Packs are changed in the field through the rear wall of a drone's battery cage. Design that wall, with x from the middle and z up from the packs' underside.

- Two packs, 44 × 50 mm and 0.82 kg each, centred at x = ±49. They must still slide in and out when swollen by 3 mm each way.
- They rest on 2 mm floors, whose 12 mm tabs reach this wall at x = ±37 and ±61.
- A hook-and-loop strap, 18 × 1 mm, goes round each pack's tail at z = 17 and has to be anchored here.
- A 30 × 2 mm tab of the top plate at z = 52 to 54; a 2 mm upright plate's tab at x = 0, z = 27 to 43.
- M2.5 screws at (±12, 46) and (±49, −4.5).
- The floors bring 21 N in a hard landing.
- Yearly need: 100.

This wall is mostly doorway. I rout it from 2 mm phenolic laminate and put the material where straps and floors pull.

Each window is 49 × 54.5 mm, which gives a pack 5 mm of room in width and 4 mm in height above the floor. The sill lies 0.5 mm below the floor's surface, so a pack doesn't catch on it.

The floor tabs sit in notches that open into the windows. Below a notch 6 mm of height remains. Each tab brings about 5 N, 12.5 mm from the window's side, which makes some 5 MPa there.

Beside each window stand two upright slots, 21 × 2.1 mm, through which the strap returns after passing round the pack. About 3 mm of laminate is left between slot and window, and 3.5 mm outside the outer slots, which makes the frame 164 mm wide. The remaining slots are 2.1 mm wide for glued tabs.

The part in CadQuery (millimetres):

```python
"""Rear battery frame."""

import cadquery as cq

CLEAR = {2: 2.2, 2.5: 2.7, 3: 3.2, 4: 4.2}
BOND = 0.1  # added to the plate's thickness for a slot's width
PLATE_T = 2
RAIL_Z = 368
RAIL_CLAMP_DROP = 10
SLUNG_Z = RAIL_Z - RAIL_CLAMP_DROP - PLATE_T  # underside of the top plate
PACK, PACK_X, PACK_Z = (44, 155, 50), 49, 304
FRAME_BOTTOM = 296
FRAME_ARCH = 319
PACK_PLAY, REAR_FRAME_HALF, REAR_FRAME_TOP = (5, 4.5), 82, 364  # the way in has room for a swollen pack
DECK_TAB = 30
FLOOR_TAB = 12
FLOOR_TAB_X = 12
KEEL_Z = 322
KEEL_TAB = 16
TIE_D, TIE_THREAD, TOP_TIE = 5, (2.5, 8), (12, 350)
STRAP_W = 18
TAIL_STRAP_Z = 321
TAIL_SLOT_X = 28.5


def outline(corners):
    """A plate with rounded corners; the third number is a corner's radius."""
    plate = (
        cq.Workplane("XY")
        .workplane(offset=-PLATE_T / 2)
        .polyline([(x, y) for x, y, _ in corners])
        .close()
        .extrude(PLATE_T)
    )
    for x, y, r in corners:
        plate = plate.edges("|Z").edges(cq.selectors.NearestToPointSelector((x, y, 0))).fillet(r)
    return plate


def windows(places, width, height, radius):
    """Rounded rectangles to cut out, each placed by the middle of its low side."""
    return (
        cq.Workplane("XY")
        .pushPoints([(x, y + height / 2) for x, y in places])
        .box(width, height, 2 * PLATE_T)
        .edges("|Z")
        .fillet(radius)
    )


FLOOR_UNDER = PACK_Z - PLATE_T
KEEL_MIDDLE = (KEEL_Z + SLUNG_Z) / 2
FLOOR_TABS = [(s * PACK_X + n * FLOOR_TAB_X, FLOOR_UNDER) for s in (-1, 1) for n in (-1, 1)]
TIES = [(s * x, z) for x, z in (TOP_TIE, (PACK_X, FLOOR_UNDER - TIE_D / 2)) for s in (-1, 1)]
TAB_SLOT_PLAY = PLATE_T + 0.4  # a slot's round ends lie beyond the tab


def frame_outline(half):
    """Drawn upright, from its half at +x: y is the height above the ground, and the packs' underside (the brief's z = 0) lies at y = 304."""
    return (
        outline(half + [(-x, z, r) for x, z, r in half[::-1]])
        .faces(">Z")
        .workplane(origin=(0, 0, 0))
        .pushPoints([(0, SLUNG_Z + PLATE_T / 2)])
        .slot2D(DECK_TAB + TAB_SLOT_PLAY, PLATE_T + BOND)
        .cutThruAll()
        .pushPoints([(0, KEEL_MIDDLE)])
        .slot2D(KEEL_TAB + TAB_SLOT_PLAY, PLATE_T + BOND, 90)
        .cutThruAll()
        .pushPoints(TIES)
        .circle(CLEAR[TIE_THREAD[0]] / 2)
        .cutThruAll()
    )


inner = PACK_X - TAIL_SLOT_X - 4.5
frame = (
    frame_outline([(inner, FRAME_ARCH, 10), (inner, FRAME_BOTTOM, 2), (REAR_FRAME_HALF, FRAME_BOTTOM, 4), (REAR_FRAME_HALF, REAR_FRAME_TOP, 6)])
    .pushPoints([(s * PACK_X + n * TAIL_SLOT_X, TAIL_STRAP_Z) for s in (-1, 1) for n in (-1, 1)])
    .slot2D(STRAP_W + 3, PLATE_T + BOND, 90)
    .cutThruAll()
    .cut(windows([(s * PACK_X, PACK_Z - 0.5) for s in (-1, 1)], PACK[0] + PACK_PLAY[0], PACK[2] + PACK_PLAY[1], 2))
    .cut(windows(FLOOR_TABS, FLOOR_TAB + TAB_SLOT_PLAY, 3 * PLATE_T, 1.1))
)

result = frame
```
